Two M8 × 16 flange bolts clamp a hollow slide to the wall of the beam around it. Nobody can reach inside the slide with a spanner, so the bolts need something there to screw into.

The slide is 21 mm wide and 26 mm high inside and open at its tail, which is the datum. The bolts come through its back wall at mid-height, 15 and 115 mm from the tail. They pass through 4 mm of steel first, so 12 mm of each reaches inside. Each is tightened to 20 N·m, a pull of about 12.5 kN, and is slackened whenever the track is adjusted. The threads must stay in line with the holes while the bolts are out. 100 are needed a year.

The threads must be captive and stay 100 mm apart, so one strip serves both bolts. Two loose nuts would each have to be held in place separately.

The strip is sawn from 20 × 8 mm flat bar in S355, drilled and tapped. Its 8 mm gives the M8 threads one diameter of engagement. Over a cylinder of 8 mm diameter and length, 12.5 kN is 62 MPa of shear, before allowing for the thread's gaps. The bolt ends stand 4 mm through, with 9 mm still free to the far wall.

At 20 mm high it enters the slide easily and lies flat on the wall. It is 124 mm long and starts 3 mm inside the tail, which leaves room for a fillet weld at that end. The bolts hold it in position during welding, so the threads line up with the holes. A small countersink at each thread starts the bolt.

The model, in build123d:

```python
"""Nut strip. Tapped for both clamp bolts; it lies inside the slide's back wall, at y = 0. Its end at x = 0 is 3 mm inside the slide's tail."""

from build123d import *

CLAMP_SPACING, CLAMP_EDGE = 100, 15  # between the bolts, and from the slide's tail
CLAMP_D = 8
CLAMP_HOLE = 9
STRIP_SETBACK = 3  # room for the nut strip's fillet weld in the slide's tail
POST_T = 8
POST_W = 20
CLAMPS = {"tail": CLAMP_EDGE, "mouth": CLAMP_EDGE + CLAMP_SPACING}  # from the slide's tail
STRIP_L = CLAMP_SPACING + 2 * (CLAMP_EDGE - STRIP_SETBACK)

with BuildPart() as strip:
    Box(STRIP_L, POST_T, POST_W, align=(Align.MIN, Align.MAX, Align.CENTER))
    with Locations(*[Plane((x - STRIP_SETBACK, 0, 0), z_dir=(0, 1, 0)) for x in CLAMPS.values()]):
        CounterSinkHole(CLAMP_D / 2, CLAMP_HOLE / 2, counter_sink_angle=90)

result = strip.part
```
